Blade for the clockwise, folding two-blade propellers of a heavy spraying drone. 1,800 a year.
- Propeller: 914 mm across, pitch about 12 inch. Each blade lifts 56 N at 2,800 rpm and 106 N at 3,850, the highest speed.
- It turns on a steel sleeve of 10 mm, 33 mm from the rotor's axis, and swings up to 120° each way for stowing.
- Between the plastic washers above and below it has 10 mm. The washers are 24 mm across; a spring presses them on the blade with 225 N for friction.
- A post of 7 mm stands 20 mm from the pivot, toward the rotor's axis.
- Four screw heads of 7 mm hold the hub, 15.6 mm from the rotor's axis. They stand 1.5 mm above the top of the lower washer, and the shank passes over the nearest at the end of its swing.
- Our moulders accept no solid section over 6 mm.
- Rain, sun, heat, pesticide.

At this number a mould pays, and glass-filled nylon gives the stiffest blade that we can mould cheaply. Stiffness against flutter wants thickness, so the blade is solid and 5.7 to 5.9 mm thick between 50 and 160 mm from the pivot, then thins to 1.8 mm at the tip. The chord is widest, 71.5 mm, at 115 mm. The outer half is set to an even pitch of about 317 mm.

The eye is 32 mm across, 0.5 mm clear of the post. Its web is 6 mm; only a collar round the bore and a friction ring rise to the full 10 mm, so no section is too thick.

I estimate 113 g, which pulls 3.8 kN at 3,850 rpm. Over the shank's 150 mm² that is 25 MPa. Lift bends the shank as well. The pull holds the blade down to a slope of 106/3,800 = 0.028 at its root, which in moist nylon (E about 5,500 MPa) makes about 2.4 N m, or 20 MPa more. The 45 MPa in all is under half of what moist nylon with 30% glass bears at 23 °C, but heat takes much of that margin. Flutter is the weak spot: warm, moist nylon may start at about 3,900 rpm. That must be tested before full speed is allowed.

The part in CadQuery (millimetres):

```python
"""Blade CW."""

import math
import cadquery as cq

PROP_D = 914
PIVOT_X = 33
ROOT_T = 10
ROOT_D = 32
EYE_T, EYE_RINGS = 6, (7.6, 9.6, 11.4)  # the eye is solid; on each face stand a collar round the bore and a friction ring under the spring
SLEEVE_D = 10
BLADE_ROWS = [
    (7, 13.5, -13.5, 0, 5.6, 5, 0), (26, 14.5, -15, 2, 5.8, 4.6, 0), (50, 18, -22, 11, 6, 3, 0.6), (80, 24, -35, 18, 6, 1.4, 1.6),
    (115, 27, -41, 18, 6, 1, 2.3), (160, 27, -39, 14.5, 6, 1, 2.4), (215, 25, -34, 11.5, 5.8, 1, 2.1), (275, 22, -29, 9.3, 5, 1, 1.8),
    (335, 19, -24, 7.8, 4, 1, 1.5), (390, 16, -19, 6.8, 2.8, 1, 1.1), (PROP_D / 2 - PIVOT_X, 10, -15, 6.3, 1.8, 1, 0.7),
]
BLADE_STATIONS = [(0, 0), (0.05, 0.6), (0.15, 0.92), (0.28, 1), (0.55, 0.72), (0.8, 0.33), (1, 0)]  # share of the chord, share of the thickness


def blade_line(row, side, hand):
    """Points across the blade: its back (side 1), its face (-1) or the middle between them (0). hand is 1 for counter-clockwise."""
    _, lead, trail, pitch, thick, land, camber = row
    spots = [(lead + f * (trail - lead), 4 * camber * f * (1 - f) + side * (land + (thick - land) * t) / 2) for f, t in BLADE_STATIONS]
    return [(hand * y, z + y * math.tan(math.radians(pitch))) for y, z in spots]


def eye_section():
    collar, inner, outer = EYE_RINGS
    top, web, draft = ROOT_T / 2, EYE_T / 2, 0.1
    half = [(0, top), (collar - draft, top), (collar, web), (inner, web), (inner + draft, top), (outer - draft, top), (outer, web), (ROOT_D / 2 - draft, web)]
    return cq.Workplane("XZ").polyline(half + [(ROOT_D / 2, 0)] + [(r, -z) for r, z in half[::-1]]).close()


hand = -1

sections = []
for row in BLADE_ROWS:
    back, face = blade_line(row, 1, hand), blade_line(row, -1, hand)[::-1]
    airfoil = (
        cq.Workplane("YZ", origin=(row[0], 0, 0))
        .spline(back)
        .lineTo(*face[0])
        .spline(face)
        .close()
    )
    sections.append(airfoil.val())

eye = eye_section().revolve(360, (0, 0, 0), (0, 1, 0))
bore = cq.Workplane("XY").circle((SLEEVE_D + 0.2) / 2).extrude(ROOT_T, both=True)
blade = cq.Workplane(obj=cq.Solid.makeLoft(sections)).union(eye).cut(bore)

result = blade
```
